Rear housing of a drive carrying two magnetos on one engine mount. Distances run rearward from the cover joint; the axes are 168.1 mm apart.
- Belt: 7.5 to 19.5 mm, back at 34.65 mm radius. Input pulley flange: 70 mm across, back at 20.9 mm. Outer pulley: back at 20.6 mm, with a 53.5 mm recess reaching forward to 17.5 mm.
- Bearings 32 × 7 mm: front faces at 35.3 (input, its 23 mm shaft running on) and 20.5 mm (outer), 1.06 mm of washers behind.
- Engine mount, input axis: 76.2 mm seat, 88.9 mm V-clamp rim tapered 30°, face at 42.3 mm.
- Outer axis: 3/8-16 rod end, 14 mm of thread, nut face at 33.5 mm. The shaft there has a 16 mm bore from 17.2 to 27.2 mm.
- Quarter-inch bolts, their 11.1 mm heads at the rear: four 40.5 mm from the axes, 59° off the centre line, outward; four 34.8 mm inward, 22.2 mm aside; one central. Dowels 3/16 × 1/2 in, 7.6 mm of each in this part, 40.8 mm inward.
- 470 N per magneto, 131 mm forward.
- 100 a year.

Both magnetos hang on the neck between the body and the engine flange, and the flange needs 13 mm notches so that four bolts can pass it. Those notches cut the neck's root, where I estimate a peak near 207 MPa, still to be tested. That decides 7075-T6, milled from plate. The neck is 75 mm outside and 68 mm inside, a 3.5 mm wall, with a fillet at its root.

The cavity is 72 mm wide, 1.35 mm off the belt's back, so a loose belt can't climb its teeth. It is 21.5 mm deep, which clears the pulley flange by 0.6 mm and leaves a 2.6 mm floor.

On the outer axis the thread and the bearing compete for length. I run the thread forward through a 14.5 mm stub inside the shaft's 16 mm bore, and the bearing seat surrounds it. A 45 degree cone behind carries the rod end's pull into the body. Joint face, dowel holes and seats are finished in one set-up, so both shafts line up with the cover.

The model, in build123d:

```python
"""Case. Billet tub with the input flange.

Z = 0 lies in the cover joint and Z points forward, so distances rearward are negative here.
The input axis is at -X, the outer axis at +X.
"""

import math
from build123d import *

CENTRES = 168.1  # the nominal 6.60 in is bored to suit the belt: its free centres of 168, and 0.1 for tension
AXIS_X = CENTRES / 2
BODY_D = 82.5
LOBE_R, LOBE_BLEND = 6.5, 12.7
LOBE_CIRCLE_R, LOBE_ANGLE = 40.5, 59
POST_X, POST_Y = 34.8, 22.2  # inner bolts, from their axis
DOWEL_X = 40.8  # from its axis
BOLT_HOLE = 6.6
SEAM = 0.3  # chamfer on both sides of the joint
CASE_T = 24.1
BACK_CHAMFER = 2.5
LOBE_CHAMFER = 0.4
CAVITY_D, CAVITY_DEPTH, CAVITY_FILLET = 72, 21.5, 0.76  # 1.35 clear of the belt's back
MOUTH_D, MOUTH_DEPTH, BOLT_LAND_D = 77.5, 6.5, 8.4  # in the outer half the wall is thinner in front of the belt
POST_D, RIB_R, RIB_T, POCKET_R = 10, 41, 2.5, 4.2
FLANGE_Z, FLANGE_NECK_D = -42.3, 75
ROOT_FILLET = 1.2  # where the neck stands on the case
NOTCH_D, NOTCH_FILLET = 13, 0.76  # lets the bolts past the flange
SPIGOT_D, SPIGOT_H = 76.15, 4.5  # enters the engine mount's 76.2 seat
FLANGE_BORE, NOTCH_WALL, FLANGE_CORNER = 70.4, 1.8, 6.5  # inside the rim
NECK_BORE, NECK_NOTCH_WALL, NECK_END_Z = 68, 3.2, -31  # the neck carries both magnetos, and is thicker
NECK_FLOOR_Z, NECK_FLOOR_FILLET = -24.6, 2.29
BOSS_FOOT_D, BOSS_Z = 50, -33.5  # a 45 degree cone that carries the rod end
BOSS_D = BOSS_FOOT_D + 2 * (BOSS_Z + CASE_T)
STUB_D, STUB_Z = 14.5, -19.5  # carries the support thread on into the hollow of the outer shaft
LIP_D, LIP_H, LIP_FILLET = 85.4, 3.2, 0.76
BAND_D, BAND_H = 88.9, 3.8
CLAMP_ANGLE = 30
NECK_FILLET = 4
BEARING_D = 32
BEARING_W = 7
HUB_D = 37.5
LEAD_IN = 0.5
WAVE_H = 0.6
SUPPORT_BORE = 26
SUPPORT_T = 0.46
INPUT_BEARING_Z, OUTER_BEARING_Z = -35.3, -20.5
INPUT_FLOOR_Z, OUTER_FLOOR_Z = [z - BEARING_W - WAVE_H - SUPPORT_T for z in (INPUT_BEARING_Z, OUTER_BEARING_Z)]
THREE_EIGHTHS = 9.525
DOWEL_D = 4.763
DOWEL_PRESS_D = 4.735
DOWEL_HOLE_DEPTH, HOLE_CHAMFER = 9.5, 0.3
TOP = (Align.CENTER, Align.CENTER, Align.MAX)


def polar(radius, angle):
    return radius * math.cos(math.radians(angle)), radius * math.sin(math.radians(angle))


LOBE_X, LOBE_Y = polar(LOBE_CIRCLE_R, LOBE_ANGLE)
INPUT_AXIS, OUTER_AXIS = (-AXIS_X, 0), (AXIS_X, 0)
LOBES = [(i * (AXIS_X + LOBE_X), j * LOBE_Y) for i in (-1, 1) for j in (1, -1)]
POSTS = [(i * (AXIS_X - POST_X), j * POST_Y) for i in (-1, 1) for j in (1, -1)]
DOWELS = [(i * (AXIS_X - DOWEL_X), 0) for i in (-1, 1)]
BOLTS = LOBES + POSTS + [(0, 0)]
NOTCHES = LOBES[:2] + POSTS[:2]
CLAMP_SLOPE = math.tan(math.radians(CLAMP_ANGLE))


def corners(shape, *points):
    """The vertices of a sketch that lie nearest to the points."""
    return [shape.vertices().sort_by_distance((*point, 0))[0] for point in points]


def creases(sketch):
    """The vertices at which a sketch's outline turns a corner."""
    ends = [(tuple(edge @ t), edge % t) for edge in sketch.edges() for t in (0, 1)]
    found = []
    for vertex in sketch.vertices():
        ways = [way for point, way in ends if math.dist(point, (vertex.X, vertex.Y, vertex.Z)) < 1e-4]
        if abs(ways[0].dot(ways[1])) < 0.999:
            found.append(vertex)
    return found


def section(points, fillets=()):
    """A half section through (radius, z) points, with (radius, z, fillet) corners, ready to revolve about Z."""
    with BuildSketch() as half:
        with BuildLine():
            Polyline(*points, close=True)
        make_face()
        for radius, z, size in fillets:
            fillet(corners(half, (radius, z)), size)
    return Plane.XZ * half.sketch


def lead_in(diameter, z, way, size=LEAD_IN):
    """The section of a chamfer in the mouth of a bore that opens at z toward way."""
    return section([(0, z), (diameter / 2 + size, z), (diameter / 2, z - way * size), (0, z - way * size)])


def outline_sketch(body_d=BODY_D, lobe_r=LOBE_R, blend=LOBE_BLEND):
    with BuildSketch() as outline:
        SlotCenterToCenter(CENTRES, body_d)
        with Locations(*LOBES):
            Circle(lobe_r)
        fillet(creases(outline), blend)
    return outline.sketch


def chamfer_sketch(beyond=0):
    """The foot of the back chamfer, which runs out into the lobes."""
    return outline_sketch(BODY_D + 2 * beyond, LOBE_R + BACK_CHAMFER - LOBE_CHAMFER + beyond, LOBE_BLEND - beyond)


def islands_sketch():
    """Inside the belt's loop: the posts of the inner bolts, and the ribs that tie them to the dowels."""
    angle = math.degrees(math.atan2(POST_Y, POST_X))
    with BuildSketch() as island:
        with BuildLine():
            CenterArc(INPUT_AXIS, RIB_R, -angle, 2 * angle)
        trace(line_width=RIB_T)
        with Locations(*POSTS[:2], DOWELS[0]):
            Circle(POST_D / 2)
        fillet(creases(island), POCKET_R)
        mirror(about=Plane.YZ)
        Circle(POST_D / 2)
    return island.sketch


def cavity_sketch():
    with BuildSketch() as cavity:
        SlotCenterToCenter(CENTRES, CAVITY_D)
        add(islands_sketch(), mode=Mode.SUBTRACT)
    return cavity.sketch


def mouth_sketch():
    with BuildSketch() as mouth:
        SlotCenterToCenter(CENTRES, CAVITY_D)
        with Locations((AXIS_X / 2, 0)):
            SlotCenterToCenter(AXIS_X, MOUTH_D)
        with Locations(*LOBES[2:]):
            Circle(BOLT_LAND_D / 2, mode=Mode.SUBTRACT)
        fillet(creases(mouth), POCKET_R)
        add(islands_sketch(), mode=Mode.SUBTRACT)
    return mouth.sketch


def flange_pocket_sketch(bore, notch_wall):
    with BuildSketch() as pocket:
        with Locations(INPUT_AXIS):
            Circle(bore / 2)
        with Locations(*NOTCHES):
            Circle(NOTCH_D / 2 + notch_wall, mode=Mode.SUBTRACT)
        fillet(creases(pocket), FLANGE_CORNER)
        with Locations(INPUT_AXIS):
            Circle(HUB_D / 2, mode=Mode.SUBTRACT)
    return pocket.sketch


def rim_profile(face, way, neck_d):
    """Points and fillets of a clamp rim, from its neck out to its face, which looks toward way."""
    shoulder = face - way * LIP_H
    back = shoulder - way * BAND_H
    root = back - way * (BAND_D - neck_d) / 2 * CLAMP_SLOPE
    points = [(neck_d / 2, root), (BAND_D / 2, back), (BAND_D / 2, shoulder), (LIP_D / 2, shoulder), (LIP_D / 2, face)]
    return points, [(neck_d / 2, root, NECK_FILLET), (LIP_D / 2, shoulder, LIP_FILLET)]


back, end = -CASE_T, FLANGE_Z - SPIGOT_H
rim, rim_fillets = rim_profile(FLANGE_Z, -1, FLANGE_NECK_D)
neck, toe = FLANGE_NECK_D / 2, BODY_D / 2 - BACK_CHAMFER
with BuildPart() as flange:
    foot = [(0, back + 1), (toe - 1, back + 1), (toe, back), (neck, back)]
    spigot = [(SPIGOT_D / 2, FLANGE_Z), (SPIGOT_D / 2, end + LEAD_IN), (SPIGOT_D / 2 - LEAD_IN, end)]
    revolve(section([*foot, *rim, *spigot, (0, end)], [*rim_fillets, (neck, back, ROOT_FILLET)]), Axis.Z)
with BuildPart() as boss:
    revolve(section([(0, back), (BOSS_FOOT_D / 2, back), (BOSS_D / 2, BOSS_Z), (0, BOSS_Z)]), Axis.Z)
with BuildPart() as plan:
    extrude(outline_sketch(), CASE_T, dir=(0, 0, -1))
    chamfer(plan.edges().group_by(Axis.Z)[-1], SEAM)
with BuildPart() as cavity:
    extrude(cavity_sketch(), CAVITY_DEPTH, dir=(0, 0, -1))
    fillet(cavity.edges().group_by(Axis.Z)[0], CAVITY_FILLET)
with BuildPart() as neck_pocket:
    extrude(Pos(Z=NECK_FLOOR_Z) * flange_pocket_sketch(NECK_BORE, NECK_NOTCH_WALL), NECK_FLOOR_Z - NECK_END_Z, dir=(0, 0, -1))
    fillet(neck_pocket.edges().group_by(Axis.Z)[-1], NECK_FLOOR_FILLET)
with BuildPart() as notch:
    Cylinder(NOTCH_D / 2, back - end, align=TOP)
    fillet(notch.edges().group_by(Axis.Z)[-1], NOTCH_FILLET)
with BuildPart() as case:
    extrude(chamfer_sketch(1), CASE_T, dir=(0, 0, -1))
    chamfer(case.edges().group_by(Axis.Z)[0], BACK_CHAMFER + 1)
    add(plan.part, mode=Mode.INTERSECT)
    with Locations(INPUT_AXIS):
        add(flange.part)
    with Locations(OUTER_AXIS):
        add(boss.part)
    add(cavity.part, mode=Mode.SUBTRACT)
    extrude(mouth_sketch(), MOUTH_DEPTH, dir=(0, 0, -1), mode=Mode.SUBTRACT)
    add(neck_pocket.part, mode=Mode.SUBTRACT)
    extrude(Pos(Z=NECK_END_Z) * flange_pocket_sketch(FLANGE_BORE, NOTCH_WALL), NECK_END_Z - end, dir=(0, 0, -1), mode=Mode.SUBTRACT)
    with Locations(Plane.XY.offset(back)), Locations(*NOTCHES):
        add(notch.part, mode=Mode.SUBTRACT)
    # Input axis: a seat with a shoulder for the wave washer
    with Locations((*INPUT_AXIS, 0)):
        Cylinder(BEARING_D / 2, -INPUT_FLOOR_Z, align=TOP, mode=Mode.SUBTRACT)
        Cylinder(SUPPORT_BORE / 2, -end, align=TOP, mode=Mode.SUBTRACT)
    revolve(Pos(INPUT_AXIS) * lead_in(BEARING_D, -CAVITY_DEPTH, 1), Axis((*INPUT_AXIS, 0), (0, 0, 1)), mode=Mode.SUBTRACT)
    # Outer axis: a blind seat round the stub, and the 3/8-16 support hole
    with Locations((*OUTER_AXIS, STUB_Z)):
        Cylinder(HUB_D / 2, CAVITY_DEPTH + STUB_Z, align=TOP)
        Cylinder(BEARING_D / 2, STUB_Z - OUTER_FLOOR_Z, align=TOP, mode=Mode.SUBTRACT)
    revolve(Pos(OUTER_AXIS) * lead_in(BEARING_D, STUB_Z, 1), Axis((*OUTER_AXIS, 0), (0, 0, 1)), mode=Mode.SUBTRACT)
    with Locations((*OUTER_AXIS, STUB_Z)):
        Cylinder(STUB_D / 2, STUB_Z - OUTER_FLOOR_Z, align=TOP)
        Cylinder(THREE_EIGHTHS / 2, STUB_Z - BOSS_Z, align=TOP, mode=Mode.SUBTRACT)
    with Locations(*BOLTS):
        Hole(BOLT_HOLE / 2, CASE_T)
    with Locations(*DOWELS):
        CounterSinkHole(DOWEL_PRESS_D / 2, DOWEL_D / 2 + HOLE_CHAMFER, DOWEL_HOLE_DEPTH, 90)

result = case.part
```
